Needed: the back plate of a vertical carriage that carries a robot arm's pivot. Datum: the pivot axis and the carriage's middle plane; y sideways, z up, in mm.

- Four rail blocks, each 60 wide and 97 long, centred at y ±200 and z -10 and 100. Their tops lie 105 behind the pivot. Each has four M8 threads on a 40 square, 10 deep.
- Two lugs that hold the pivot join the plate's front at about y ±73.
- The arm pulls the pivot up with 5 kN; a ball nut at y 127 holds it. The arm also pushes fore and aft with 1.7 kN.
- Above z 100, a link 116 wide leans back through the plate's plane.
- The blocks must line up with the rails without fitting work.
- 80 a year, dry hall.

Pull and nut are 127 mm apart, so the plate takes 5 kN x 127 mm = 635 N m in its own plane. I use laser-cut S235, 20 mm thick and 468 x 210 mm, which just covers the four blocks.

A notch 330 mm wide, from z 80 upward, gives the leaning link its room and leaves an ear over each upper block. Below it remains a web 140 mm high with a 76 mm round window. There the 635 N m gives 12 MPa, and the fore-and-aft push about 25 MPa.

After the lugs are welded on, two lanes 3 mm deep, 61 and 62 mm wide, are milled for the blocks. One pair is pushed against its lane's inner wall; the other pair's lane leaves 1 mm on each side, and the blocks follow their rail as far as the 9 mm screw holes let them, 0.5 mm each way. With 17 mm left under the heads, M8 x 25 screws go 8 mm into the blocks.

The model, in build123d:

```python
"""Lift back. x is the brief's y, sideways, and y is its z, up from the pivot axis; z runs back from the plate's front face, which lies 102 behind the pivot."""

import math
from typing import NamedTuple
from build123d import *

DOWN = (0, 0, -1)
BASE = (Align.CENTER, Align.CENTER, Align.MIN)


def corners(x, y, about=(0, 0)):
    return [(about[0] + i * x, about[1] + j * y) for i in (-1, 1) for j in (-1, 1)]


CLEAR = {3: 3.4, 4: 4.5, 5: 5.5, 6: 6.6, 8: 9, 10: 11, 12: 13.5, 20: 22}
REAMING_STOCK = 0.3
BLOCK_W = 60
BLOCK_HOLES = corners(20, 20)
BLOCK_SEAT = 3
COLUMN_Y = 200
LIFT_BLOCKS = (-10, 100)  # above the lift pivot
BACK_T = 20
BACK_HALF = 234
BACK_Z = (-60, 150)
BACK_NOTCH = (165, 80)


class Bore(NamedTuple):
    """A drilled hole. depth: of the thread if it is tapped, else of the full diameter."""
    at: tuple
    along: tuple
    d: float
    depth: float
    kind: str = "plain"
    blind: bool = False
    pitch: float = 0
    sink: float = 0
    head: tuple = ()


def clearance(points, m, depth, along=DOWN):
    return [Bore(p, along, CLEAR[m], depth) for p in points]


def clamping(points, t):
    """Holes by which a weldment is screwed to its fixture for milling"""
    return [Bore((x, y, t), DOWN, 8, t) for x, y in points]


def core_depth(hole):
    """How deep a blind hole is drilled under its thread or its reamed length."""
    return hole.depth + (0.5 if hole.kind == "reamed" else 3 * hole.pitch)


def core_size(hole):
    return round(hole.d - (REAMING_STOCK if hole.kind == "reamed" else hole.pitch) + 0.001, 1)


def drill(holes):
    """Cuts the holes into the part that is being built, one pattern for each size."""
    for size in dict.fromkeys(h[2:] for h in holes):
        same = [h for h in holes if h[2:] == size]
        hole, mouths = same[0], [Plane(h.at, z_dir=h.along).location for h in same]
        with Locations(*mouths):
            Cylinder(hole.d / 2, hole.depth, align=BASE, mode=Mode.SUBTRACT)
            if hole.sink:
                Cone(hole.sink / 2, hole.d / 2, (hole.sink - hole.d) / 2, align=BASE, mode=Mode.SUBTRACT)
            if hole.head:
                Cylinder(hole.head[0] / 2, hole.head[1], align=BASE, mode=Mode.SUBTRACT)
            if hole.blind and hole.kind != "bored":
                r = core_size(hole) / 2
                Cylinder(r, core_depth(hole), align=BASE, mode=Mode.SUBTRACT)
                with Locations((0, 0, core_depth(hole))):
                    Cone(r, 0, r / math.tan(math.radians(59)), align=BASE, mode=Mode.SUBTRACT)


def block_lanes(rail):
    """The two grooves in which a carriage's blocks sit, each from and to. The blocks at +x are pushed against their groove's inner wall; those at -x float."""
    return [(rail - BLOCK_W / 2, rail + BLOCK_W / 2 + 1), (-rail - BLOCK_W / 2 - 1, -rail + BLOCK_W / 2 + 1)]


BACK_HOLES = clearance([(y * COLUMN_Y + u, z + v, BACK_T) for y in (-1, 1) for z in LIFT_BLOCKS for u, v in BLOCK_HOLES], 8, BACK_T)
BACK_CLAMPING = clamping(corners(120, 30), BACK_T)

with BuildPart() as plate:
    with BuildSketch():
        with Locations((0, sum(BACK_Z) / 2)):
            RectangleRounded(2 * BACK_HALF, BACK_Z[1] - BACK_Z[0], 6)
        with Locations((0, BACK_NOTCH[1])):  # the link leans back into it
            RectangleRounded(2 * BACK_NOTCH[0], 200, 30, align=(Align.CENTER, Align.MIN), mode=Mode.SUBTRACT)
        with Locations((0, 10)):
            Circle(38, mode=Mode.SUBTRACT)
    extrude(amount=BACK_T)
    for start, end in block_lanes(COLUMN_Y):
        with Locations((start, BACK_Z[0])):
            Box(end - start, BACK_Z[1] - BACK_Z[0], BLOCK_SEAT, align=Align.MIN, mode=Mode.SUBTRACT)
    drill(BACK_HOLES + BACK_CLAMPING)

result = plate.part
```
